Design the guard that leads a robot's cables down through its hollow base reducer. It hangs from the turret and turns with it, ±170° at up to 130°/s. Heights are from the floor, on the turret's axis.

- Turret: Ø54 bore from 246 to 268, top face at 268, four M4 threads on Ø68. Grease below must not get past this bore.
- Ball bearing 50 × 65 × 7 at 236 to 243. Its outer ring carries a gear at 704 rpm with 655 N of side load. It needs a little end play.
- Lip seal 48 × 72 × 8 at 134 to 142, fixed in the base.
- Spinning reducer parts leave a Ø56 passage between seal and bearing.
- A plastic pipe, 45 mm bore and 50 outside, stands on top.
- An 18 mm cable bundle must lie loose inside and twist.
- It goes in from above, after seal and bearing.
- Yearly need: 400.

Seal, bearing and turret bore all want one true axis, so this is a turned part. C45 is chosen because it can be induction-hardened under the seal lip and ground there and at the bearing.

Fitting from above sets the order of the diameters, which grow upward: 48 mm for the seal, 50 for the bearing, 54 for the turret bore and 80 for the flange. The seal track is 2 mm smaller than the bearing seat, so it slides through the bearing freely. A 5.5 mm long cone at the lower end opens the lip without cutting it.

The 40 mm bore gives the 18 mm bundle room to twist, and both its ends are chamfered to spare the cables. A shoulder stands 0.4 mm above the bearing and leaves it end play. An O-ring in a groove at 257 keeps the grease from passing the turret bore. Above the 5 mm flange, a spigot 6 mm high and 44.6 across centres the pipe.

The model, in FreeCAD:

```python
"""Cable tube."""

import math

import FreeCAD as App
import Part
from FreeCAD import Vector

CLEAR = {3: 3.4, 4: 4.5, 5: 5.5, 6: 6.6, 8: 9, 10: 11}
PLAY = 0.04  # comes off a pilot or shaft
FLOAT = 0.4  # end play of a bearing that shares its axis with a reducer's
LEAD = 0.5  # lead-in chamfer
GROOVE_W = 2.7
GROOVE_DEPTH = 1.6
J1_PAD_Z = 268
PIPE_D, PIPE_WALL, PIPE_PLAY, PIPE_SPIGOT = 50, 2.5, 0.4, 6  # the plastic pipe on top: outside, wall, play on its spigot, and the spigot's height
TUBE_D, TUBE_BORE, TUBE_PILOT, TUBE_FLANGE, TUBE_FLANGE_T, TUBE_PCD, TUBE_END = 48, 40, 54, 80, 5, 68, 127
TUBE_RING_Z = 257
J1_WHEEL_TOP = 243
GEAR_BEARING = (50, 65, 7)


def polar(r, angle):
    return r * math.cos(math.radians(angle)), r * math.sin(math.radians(angle))


def turned(profile):
    """Revolves a profile of (radius, height) about the Z axis."""
    points = [Vector(r, 0, z) for r, z in profile]
    face = Part.Face(Part.makePolygon(points + points[:1]))
    return face.revolve(Vector(0, 0, 0), Vector(0, 0, 1), 360)


def rect(us, vs):
    (u0, u1), (v0, v1) = us, vs
    return [(u0, v0), (u1, v0), (u1, v1), (u0, v1)]


def span(size, middle=0):
    return middle - size / 2, middle + size / 2


def ring(pcd, count):
    """Points on a bolt circle, in even steps that start half a step round."""
    return [polar(pcd / 2, (k + 0.5) * 360 / count) for k in range(count)]


TUBE_TOP, TUBE_SHOULDER, TUBE_JOURNAL = J1_PAD_Z + TUBE_FLANGE_T, J1_WHEEL_TOP + FLOAT, J1_WHEEL_TOP - GEAR_BEARING[2] - 2
TUBE_TRACK = [(TUBE_D / 2 - 2, TUBE_END), (TUBE_D / 2, TUBE_END + 5.5), (TUBE_D / 2, TUBE_JOURNAL - 3)]  # DIN 3760 cone; the track passes the bearing freely
TUBE_SEAT = [(GEAR_BEARING[0] / 2, TUBE_JOURNAL), (GEAR_BEARING[0] / 2, TUBE_SHOULDER), (TUBE_PILOT / 2 - LEAD, TUBE_SHOULDER),
             ((TUBE_PILOT - PLAY) / 2, TUBE_SHOULDER + 1), ((TUBE_PILOT - PLAY) / 2, J1_PAD_Z), (TUBE_FLANGE / 2, J1_PAD_Z), (TUBE_FLANGE / 2, TUBE_TOP)]
TUBE_MOUTH, TUBE_LIP = 1, TUBE_TOP + PIPE_SPIGOT
PIPE_BORE = PIPE_D - 2 * PIPE_WALL
TUBE_SPIGOT = [((PIPE_BORE - PIPE_PLAY) / 2, z) for z in (TUBE_TOP, TUBE_LIP)]

r = TUBE_BORE / 2
tube = turned([*TUBE_TRACK, *TUBE_SEAT, *TUBE_SPIGOT, (r + TUBE_MOUTH, TUBE_LIP), (r, TUBE_LIP - TUBE_MOUTH), (r, TUBE_END + TUBE_MOUTH), (r + TUBE_MOUTH, TUBE_END)])
tube = tube.cut(turned(rect((TUBE_PILOT / 2 - GROOVE_DEPTH, TUBE_PILOT), span(GROOVE_W, TUBE_RING_Z))))
for x, y in ring(TUBE_PCD, 4):
    tube = tube.cut(Part.makeCylinder(CLEAR[4] / 2, TUBE_FLANGE_T + 1, Vector(x, y, J1_PAD_Z - 0.5)))

result = tube
Part.show(result)
```
